Inside a wall switch, one part carries two tipping keys and the circuit board; heights run forward from the board's front, positions from the centre. The frame's ledge, 40.2 mm clear, lies from 1.2 to 2.4 mm inside a 43 mm square; the 0.8 mm board has 1.8 mm holes at (±14.5, 18) and (4.5, -15.5) for fixing and 2.4 mm holes at (±11.3, -4) and (0, -15.3), through which a 20 mm cell behind it must be located; cover arms, 8 mm wide at the top and 11 mm at the bottom, swing in to 18.4 mm, with 0.95 mm wide frame keepers 0.3 mm beside them. Each key, centred at x = ±10.4, seats at 5.3 mm, stops on a face at 2.4 mm, and has forks 7 mm either side of its centre, 4 mm long, with a 1.8 mm gap and barbs closing at 0.9 mm; 6.9 mm domes on 1 mm strips stand at (±10.4, ±14), a key may be pushed with 75 N, and 100,000 carriers are made yearly.

The pivot comes first: a ridge 1.6 mm wide with its crest at 5.15 mm, which gives the keys 0.15 mm of float. It tapers by 3° so that the keys can tip. Where it crosses the fork windows, flat keels on its back give the barbs a level seat at 0.9 mm.

A 75 N push on a key's middle runs through the ridge and a 2.2 mm high rib on each side to a foot of 1.6 × 8 mm, at about 6 MPa.

The rest is a 1.2 mm deck over a brim that bears on the ledge's back. Four lugs catch 0.4 mm over its front, and the window under each keeps the ABS moulding free of undercuts.

Three studs pass through the board and are heat-staked, which saves screws; the odd one keys the board. Three 2 mm guides reach 2.2 mm behind it and leave the cell a 20.6 mm seat.

The part in CadQuery (millimetres):

```python
"""Carrier. The deck that carries pivot and board; z = 0 lies on the board"""

import math

import cadquery as cq

DEPTH = 13
WALL = 1.2
RIB = 0.95
ROOT_R = 0.3
PLAY = 0.2
CLEAR = 0.3
DRAFT, SHUT_OFF = 1, 3  # degrees
BOARD_T = 0.8
BOARD_Z = 5.4
STUDS = [(-14.5, 18), (14.5, 18), (4.5, -15.5)]  # the odd one keys the board
CELL_SEAT, CELL_Y = 20.6, -4
SWITCH_Y = 14
BRIM, DECK, DECK_R, ROOM, ROOM_H = 42.4, 40, 1, 37.4, 1.2
RIDGE_W, CREST_R, KEEL, BEAM_Y, BEAM_H = 1.6, 0.5, 0.3, 3.1, 2.2
DOME_HOLE, FORK_HOLE, FOOT_W, FOOT_L = 7.2, 2.8, 1.6, 8
LUG_Y, LUG_W, LUG_H, LUG_CATCH = 10, 4, 1.4, 0.4
BOSS_D, STUD_D, STUD_L, HEAD_D, HEAD_H, GUIDE_D, GUIDE_H = 2.6, 1.55, 3.6, 2.8, 0.8, 2, 2.2
CARRIER_Z, DECK_H = BOARD_Z + BOARD_T, ROOM_H + WALL
DECK_Z, LUG_Z = CARRIER_Z + DECK_H, DECK_H + PLAY / 2
OPENING = 42
LEDGE = DECK + PLAY
SIDE_GAP = 0.3
PLATE = 1.75
PLATE_RELIEF = 0.25
TILT = 3
FORK_X = 7
FORK_W = 1.5
FORK_L = 4
BARB, BARB_LAND, FLOAT = 0.3, 0.15, 0.15
ROCKER_W = (OPENING - 3 * SIDE_GAP) / 2
ROCKER_X = (ROCKER_W + SIDE_GAP) / 2
FACE_H = DEPTH - DECK_Z
BACK_H = FACE_H - PLATE
SEAT_H = BACK_H + PLATE_RELIEF
HOOK_W = 8
LATCH_W = 11
HOOK_ROOM = 2.3
HOOK_ROOM_R = 0.5
SWITCHES = [(x, y) for x in (-ROCKER_X, ROCKER_X) for y in (SWITCH_Y, -SWITCH_Y)]
GUIDE_R = (CELL_SEAT + GUIDE_D) / 2
GUIDES = [(GUIDE_R, CELL_Y), (-GUIDE_R, CELL_Y), (0, CELL_Y - GUIDE_R)]
LUGS = [(turn, y) for turn in (0, 180) for y in (-LUG_Y, LUG_Y)]
HOOKS = [(1, HOOK_W), (-1, LATCH_W)]  # side in y, width


def flare(height, angle):
    """How far a drafted wall leans over that height"""
    return height * math.tan(math.radians(angle))


def rounded(length, width, radius):
    """A rectangle with rounded corners"""
    return cq.Sketch().rect(length, width).vertices().fillet(radius)


def drafted_square(size, radius, start, end, angle=DRAFT):
    """A rounded square that has its size at z = start and narrows toward z = end."""
    return (
        cq.Workplane("XY", origin=(0, 0, start))
        .placeSketch(rounded(size, size, radius))
        .extrude(end - start, taper=angle)
    )


def tooth(outline, width, angle=DRAFT):
    """A lug with that outline in x and z, which has its width at the first corner"""
    base, top = outline[0][1], max(z for _, z in outline)
    half, half_top = width / 2, width / 2 - flare(top - base, angle)
    sides = (
        cq.Workplane("YZ")
        .polyline([(-half, base), (half, base), (half_top, top), (-half_top, top)])
        .close()
        .extrude(BRIM, both=True)
    )
    return cq.Workplane("XZ").polyline(outline).close().extrude(width, both=True).intersect(sides)


def window(depth, width, z):
    """The room under a barb at height z, open to the back"""
    spread = 2 * flare(z, SHUT_OFF)
    return (
        cq.Workplane("XY", origin=(depth / 2, 0, 0))
        .rect(depth + spread, width + spread)
        .extrude(z, taper=SHUT_OFF)
    )


# True is the carrier as fitted, with its studs' heads formed; False is the moulding, whose plain studs pass the board
staked = True

carrier = drafted_square(BRIM, DECK_R, 0, ROOM_H).union(drafted_square(DECK, DECK_R, ROOM_H, DECK_H))
carrier = carrier.cut(
    drafted_square(ROOM, DECK_R, 0, ROOM_H, SHUT_OFF).faces(">Z").edges().fillet(ROOT_R)
)

# Openings for the forks, which they guide by the outer sides, and for the domes and the hooks
deck_top = cq.Workplane("XY", origin=(0, 0, DECK_H))
lean = flare(DECK_H, DRAFT)  # the openings have their sizes at z = 0 and widen toward the top
fork_x = FORK_X + FORK_W / 2 + PLAY / 4 - FORK_HOLE / 2
carrier = carrier.cut(
    deck_top.pushPoints([(x + dx, 0) for x in (-ROCKER_X, ROCKER_X) for dx in (-fork_x, fork_x)])
    .rect(FORK_HOLE + 2 * lean, FORK_L + 2 * (BARB + PLAY) + 2 * lean)
    .extrude(-DECK_H, taper=DRAFT)
)
carrier = carrier.cut(
    deck_top.pushPoints(SWITCHES).circle(DOME_HOLE / 2 + lean).extrude(-DECK_H, taper=DRAFT)
)
# Hooks and keepers pass board and carrier, with room for the hooks' heads to bend back
for side, hook_w in HOOKS:
    for y, length, depth in (
        (LEDGE / 2, hook_w + 2 * CLEAR, 2 * HOOK_ROOM),
        ((LEDGE + HOOK_ROOM) / 2, hook_w + 4 * CLEAR + 2 * RIB, HOOK_ROOM),
    ):
        carrier = carrier.cut(
            cq.Workplane("XY", origin=(0, side * y, DECK_H))
            .placeSketch(rounded(length + 2 * lean, depth + 2 * lean, HOOK_ROOM_R + lean))
            .extrude(-DECK_H, taper=DRAFT)
        )

# Ridge on which the rockers tip; with a rib on each side it takes a hard push on their middle to the feet
ceiling = cq.Workplane("XY", origin=(0, 0, ROOM_H))
carrier = carrier.union(
    ceiling.rect(DECK - WALL, RIDGE_W)
    .extrude(WALL + SEAT_H - FLOAT, taper=TILT)
    .faces(">Z")
    .edges()
    .fillet(CREST_R)
)
carrier = carrier.union(
    deck_top.pushPoints([(0, -BEAM_Y), (0, BEAM_Y)])
    .rect(2 * ROCKER_X + FOOT_W, RIB)
    .extrude(BEAM_H, taper=DRAFT / 2)
)

# Keels behind the ridge, on which the forks' barbs bear
carrier = carrier.union(
    ceiling.pushPoints([(x + dx, 0) for x in (-ROCKER_X, ROCKER_X) for dx in (-FORK_X, FORK_X)])
    .rect(FORK_HOLE, RIDGE_W)
    .extrude(-KEEL)
)

# Lugs that snap over the frame's ledge and keep the works in the frame while the case is open
nose, top = PLAY + LUG_CATCH, DECK_H + LUG_H
lug = tooth([(-RIB, DECK_H), (nose, DECK_H), (nose, LUG_Z + BARB_LAND), (-PLAY, top), (PLAY - RIB, top)], LUG_W)
lug_window = window(BRIM - DECK, LUG_W, LUG_Z)
for turn, y in LUGS:
    place = (LEDGE / 2 - PLAY, y, 0)
    carrier = carrier.union(lug.translate(place).rotate((0, 0, 0), (0, 0, 1), turn))
    carrier = carrier.cut(lug_window.translate(place).rotate((0, 0, 0), (0, 0, 1), turn))

# Feet and bosses that stand on the board
carrier = carrier.union(
    ceiling.pushPoints([(-ROCKER_X, 0), (ROCKER_X, 0)])
    .rect(FOOT_W, FOOT_L)
    .extrude(-ROOM_H, taper=DRAFT)
)
carrier = carrier.union(ceiling.pushPoints(STUDS).circle(BOSS_D / 2).extrude(-ROOM_H, taper=DRAFT))

# Guides through the board, which locate the cell, and studs that are heat-staked behind it
stud_l = BOARD_T + HEAD_H if staked else STUD_L
for places, d, z, length in ((GUIDES, GUIDE_D, ROOM_H, ROOM_H + BOARD_T + GUIDE_H), (STUDS, STUD_D, 0, stud_l)):
    carrier = carrier.union(
        cq.Workplane("XY", origin=(0, 0, z))
        .pushPoints(places)
        .circle(d / 2)
        .extrude(-length, taper=DRAFT / 2)
        .faces("<Z")
        .edges()
        .chamfer(ROOT_R)
    )
if staked:
    carrier = carrier.union(
        cq.Workplane("XY", origin=(0, 0, -BOARD_T))
        .pushPoints(STUDS)
        .circle(HEAD_D / 2)
        .extrude(-HEAD_H, taper=DRAFT)
    )

result = carrier
```
